Wavelength in this instrument is set by a linear motor that pushes a steel pin on a swinging arm. I need the contact piece on the end of the motor's rod. Any wear or tilt of its face becomes a wavelength error.

Distances are from the rod's shoulder, and from its axis.

- The rod ends in an M3 male thread, 4 mm long.
- The pin, 4 mm thick, touches a plane 8 mm from the shoulder. As the arm swings, the contact wanders from 6 mm on one side of the axis to 7.4 mm on the other.
- The pin presses with less than 1 N, always in contact, over 38 mm of rod travel.
- An inductive sensor looks at the piece from the side, its face 8.8 mm from the axis. It must notice when the piece's rear edge passes.

Dry, dark and clean inside. One per instrument, 1,000 a year.

The pin slides across the face for years, so the face must be hard, flat and square to the thread. Stainless steel 420 can be hardened to 52 HRC without plating, and it is magnetic, which an inductive sensor detects best. The piece is turned, hardened, and its contact face ground last.

A plain disc of 16 mm diameter covers the contact's 7.4 mm reach with 0.6 mm to spare, and leaves a gap of 0.8 mm to the sensor. Being round, it needs no particular angle on the thread.

It is 8 mm long, which puts the face on the required plane. The M3 hole goes 4.8 mm deep, enough for the 4 mm thread to seat against the shoulder. That leaves 3.2 mm of solid steel, so the hole does not break the contact face.

The model, in CadQuery:

```python
"""Anvil."""

import cadquery as cq

ANVIL_THREAD = 4.8
ANVIL_D = 16
ANVIL_L = 8

anvil = (
    cq.Workplane("XY")
    .circle(ANVIL_D / 2)
    .extrude(ANVIL_L)
    .cut(cq.Workplane("XY").circle(3 / 2).extrude(ANVIL_THREAD))
)

result = anvil
```
